- Upright that holds a hose boom above a valve cabinet. Fitters turn it to aim the boom, then lock it.
- Datum: top face of its socket.
- Socket: steel tube, 80 mm outside and 64 mm inside, 115 deep and open below. Two M8 clamp screws enter from one side, 30 and 90 mm below the datum.
- Boom: 40 mm square tube, to be welded on with its centre 215 mm above the datum.
- Load: 200 N in any direction on the boom, 225 mm from the post's axis.
- Wet spray, 200 a year.

The post must drop into the socket, rest at a fixed height and turn until clamped. A stepped tube does all three. The 63.4 mm spigot has 0.3 mm of play all round and is 113 long, so it ends 2 mm above the socket's lower end. Both clamp screws meet it. Above it the post is 80 mm, flush with the socket, and the step carries the weight.

I turn it from one thick S235 tube with a 56 mm bore. That avoids a weld at the most loaded place, and keeps both diameters true to each other. It costs weight: about 5.4 kg.

The worst pull, square to the line from step to load, has a lever of 311 mm. Its 62 N m bends a section of 9,790 mm³ at the step, under 7 MPa. The top is 240 mm above the socket, 5 mm over the boom. Post and boom are coated together after welding.

CAD program (build123d, mm):

```python
"""Hose post, upright along z. The brief's datum, the socket's top face, lies at z = 1535."""

import math
from build123d import *

MIDDLE = (0, 0)


def spot(axis, level, uv=MIDDLE):
    """The point at level on an axis; uv are the other two coordinates, in the order x, y, z."""
    xyz = list(uv)
    xyz.insert("xyz".index(axis[-1]), level)
    return Vector(*xyz)


def toward(way):
    """The unit vector of "+x", "-y" and so on."""
    return spot(way, -1 if way[0] == "-" else 1)


def seat(way, level, uv=MIDDLE, turn=0):
    """The place of a part whose z points that way."""
    return Location(Plane(spot(way, level, uv), spot(way, 0, (1, 0)), toward(way))) * Rot(0, 0, turn)


def neighbours(corners):
    """Each corner with its radius and the unit vectors to the corners before and after it."""
    points = [Vector(c[0], c[1]) for c in corners]
    for k, (p, c) in enumerate(zip(points, corners)):
        yield p, c[2] if len(c) > 2 else 0, (points[k - 1] - p).normalized(), (points[(k + 1) % len(points)] - p).normalized()


def outline(corners):
    """The face inside corners (u, v) or (u, v, radius)."""
    if not isinstance(corners, list):
        return corners
    turns, edges = [], []
    for p, r, a, b in neighbours(corners):
        half = math.radians(a.get_angle(b)) / 2
        turns.append((p + a * (r / math.tan(half)), p + (a + b).normalized() * (r / math.sin(half) - r), p + b * (r / math.tan(half))) if r else (p,))
    for here, after in zip(turns, turns[1:] + turns[:1]):
        if len(here) > 1:
            edges.append(Edge.make_three_point_arc(*here))
        if (after[0] - here[-1]).length > 1e-6:
            edges.append(Edge.make_line(here[-1], after[0]))
    return Face(Wire(edges))


def sense(corners):
    return math.copysign(1, sum(a[0] * b[1] - b[0] * a[1] for a, b in zip(corners, [*corners[1:], corners[0]])))


def chamfered(profile, edge):
    """A turned profile (r, z) with its outside corners chamfered, but for drilled holes; a third number is that corner's own chamfer."""
    out, way = [], sense(profile)
    for corner, (p, _, a, b) in zip(profile, neighbours(profile)):
        c = corner[2] if len(corner) > 2 else edge
        square = abs(a.dot(b)) < 1e-6 and b.cross(a).Z * way > 0 and p.X > 0 and not (p.X < 4.5 and (a + b).X > 0)
        out += [(q.X, q.Y) for q in ((p + a * c, p + b * c) if square and c else (p,))]
    return out


def turned(profile, edge=0, axis="z", centre=MIDDLE, mode=Mode.ADD, radii=False):
    """Revolves a profile (r, level); with radii, third numbers are radii and not chamfers."""
    plane = Plane(seat("+" + axis, 0, centre) * Rot(90, 0, 0))
    with BuildSketch(plane, mode=Mode.PRIVATE) as sketch:
        add(outline(profile if radii else chamfered(profile, edge)))
    return revolve(sketch.sketch, Axis(spot(axis, 0, centre), spot(axis, 1)), mode=mode)


def stepped(start, outside, inside=()):
    """A turned profile from start upward: (diameter, where it ends) for the outside and for the bore."""
    sides = []
    for steps in (outside, inside or [(0, outside[-1][1])]):
        levels = [start, *(z for _, z in steps)]
        sides.append([(d / 2, z) for (d, b), a in zip(steps, levels) for z in (a, b)])
    return sides[0] + sides[1][::-1]


SOCKET_LOW = 1420
SOCKET_TOP = 1535
POST_TOP = 1775
POST_D = 80
POST_SPIGOT = 63.4
HOSE_POST = stepped(SOCKET_LOW + 2, [(POST_SPIGOT, SOCKET_TOP), (POST_D, POST_TOP)], [(56, POST_TOP)])

with BuildPart() as post:
    turned(HOSE_POST, 1.5)

result = post.part
```
